The pinion on a miniature servo motor drives the first wheel of the gear train. Heights are from the motor's front face, in mm.
- Motor shaft: 0.99 to 1.00 diameter, plain, ends at 3.3. A 4.0 boss round it is 0.6 high.
- Driven wheel: moulded plastic, 44 teeth, module 0.2, 20°, profile shift -0.5, tips 9.0 across; teeth thinned by 0.05 for backlash; face from 1.1 to 1.9, floating by 0.05 down and 0.10 up. Centres 5.3 apart.
- Ratio 9:44.
- With tolerances and a warm wheel the centres may close by 0.06; the mesh must still run free.
- Torque 1.32 mN m stalled, in both directions; up to 28,000 rpm.
- Hobbing in the shop stops at module 0.3, but drawn profiles can be bought.
- 100,000 a year.

Module 0.2 is too fine to hob here, so the teeth come ready-made on drawn brass pinion wire. The lathe faces, drills and parts it, and a broach sizes the bore. A stalled motor puts 1.32 / 0.9 = 1.5 N on a tooth, about 40 MPa at its root, which brass takes easily.

Nine teeth would be badly undercut at standard depth, so the profile is shifted outward by 0.5 module. The roots are 1.4 modules deep. That leaves 0.08 mm over the wheel's tips, where the usual 1.25 would leave 0.05 mm and touch when the centres close by 0.06 mm. That closing also takes 2 x 0.06 x tan 20° = 0.044 mm of backlash; the wheel's thinned teeth give 0.05 mm, so the pinion's keep their full thickness.

The bore is 0.97 to 0.98 mm, 0.01 to 0.03 mm tight on the shaft, with a small lead-in. At 1.6 mm long the pinion covers the wheel's whole face through its float and still clears the motor's boss.

The model, in CadQuery:

```python
"""Motor pinion. Its lower end, with the lead-in, is z = 0 here and sits 0.9 above the motor's front face."""

import math
import cadquery as cq

BREAK = 0.1
PRESSURE_ANGLE = 20
FINE_DEDENDUM = 1.4                         # the motor pinion's roots clear the acetal wheel's tips when it is warm and the centres are at their closest
ROOT_RISE = 0.2
MOTOR_PINION = dict(module=0.2, count=9, shift=0.5, addendum=0.9, backlash=0, dedendum=FINE_DEDENDUM, root_rise=ROOT_RISE)
MOTOR_PINION_L = 1.6
MOTOR_PINION_BORE = 0.98


def tip_d(module, count, shift, addendum):
    return module * (count + 2 * (addendum + shift))


def polar(r, angle):
    return r * math.cos(angle), r * math.sin(angle)


def gear_outline(module, count, shift, addendum, backlash, dedendum, root_rise):
    """Involute spur teeth with round roots, the first one on +X."""
    alpha = math.radians(PRESSURE_ANGLE)
    pitch_r, tip_r = module * count / 2, tip_d(module, count, shift, addendum) / 2
    base_r, root_r = pitch_r * math.cos(alpha), pitch_r + (shift - dedendum) * module
    thickness = module * (math.pi / 2 + 2 * shift * math.tan(alpha)) - backlash
    round_r = root_r + root_rise * module
    start_r = max(base_r, round_r)

    def flank(r, tooth, side):
        roll = math.acos(min(base_r / r, 1))
        half = thickness / (2 * pitch_r) + math.tan(alpha) - alpha - math.tan(roll) + roll
        return polar(r, 2 * math.pi * tooth / count + side * half)

    # Two arcs follow each involute
    radii = [start_r + (tip_r - start_r) * share for share in (0, 0.1, 0.3, 0.65, 1)]
    outline = cq.Workplane("XY").moveTo(*flank(round_r, 0, -1))
    for tooth in range(count):
        rising = [flank(r, tooth, -1) for r in radii]
        falling = [flank(r, tooth, 1) for r in reversed(radii)]
        if round_r < base_r:
            outline = outline.lineTo(*rising[0])
        outline = (
            outline
            .threePointArc(rising[1], rising[2])
            .threePointArc(rising[3], rising[4])
            .threePointArc(polar(tip_r, 2 * math.pi * tooth / count), falling[0])
            .threePointArc(falling[1], falling[2])
            .threePointArc(falling[3], falling[4])
        )
        if round_r < base_r:
            outline = outline.lineTo(*flank(round_r, tooth, 1))
        outline = outline.threePointArc(
            polar(root_r, 2 * math.pi * (tooth + 0.5) / count), flank(round_r, tooth + 1, -1)
        )
    return outline.close()


lead_in = cq.Workplane(obj=cq.Solid.makeCone(MOTOR_PINION_BORE / 2 + BREAK, MOTOR_PINION_BORE / 2, BREAK))

result = (
    gear_outline(**MOTOR_PINION)
    .extrude(MOTOR_PINION_L)
    .faces("<Z").workplane(origin=(0, 0, 0))
    .hole(MOTOR_PINION_BORE)
    .cut(lead_in)
)
```
